Each folding rotor blade turns on a 10 mm shoulder bolt between an aluminium pad below and an aluminium clamp plate above. I need the piece that keeps the blade's glass-filled nylon root off the metal, one on each side of the root.

Pad and clamp stand 16.15 mm apart, and the root is 14 mm thick; leave 0.15 mm of play. The pad is flat to 40 mm diameter, with a 14 mm hole in its middle. The clamp has a 21 mm recess round the bolt, where a wave spring presses on your part with 60 N. The root is 44 mm wide.

The blade swings 99 degrees each way by hand and should stay where it is left. In flight it lifts with up to 200 N, centred about half a metre out from the bolt. Expect dust, spray and no grease. We need 320,000 a year.

The joint runs dry and wet by turns, against painted aluminium on one side and glass-filled nylon on the other. Acetal slides on both without grease and hardly swells in water, so the small play survives.

The gaps leave 16.15 - 14 - 0.15 = 2.0 mm for two washers, so each is 1 mm thick. The bore is 10.5, free on the 10 mm bolt. The outside is 38, as wide as the 40 mm pad sensibly allows, because a wide ring steadies a long blade against tilting.

The lift tilts the root: 200 N x 0.5 m = 100 N m, which over some 30 mm between opposite edges presses with 3.3 kN. On the clamp side the ring bears outside the 21 mm recess, on 788 mm². If a third of that takes the force, it sees about 13 MPa, which acetal stands. Both faces are plain, so the washer can't be fitted wrong way up.

At this volume it is injection moulded, with the gate on its edge so that no stub stands on a sliding face.

CAD program (CadQuery, mm):

```python
"""Blade washer."""

import cadquery as cq

BLADE_WASHER_T = 1


def ring(bore, d, height):
    return cq.Workplane("XY").circle(d / 2).circle(bore / 2).extrude(height)


BLADE_WASHER = (10.5, 38)

result = ring(*BLADE_WASHER, BLADE_WASHER_T)
```
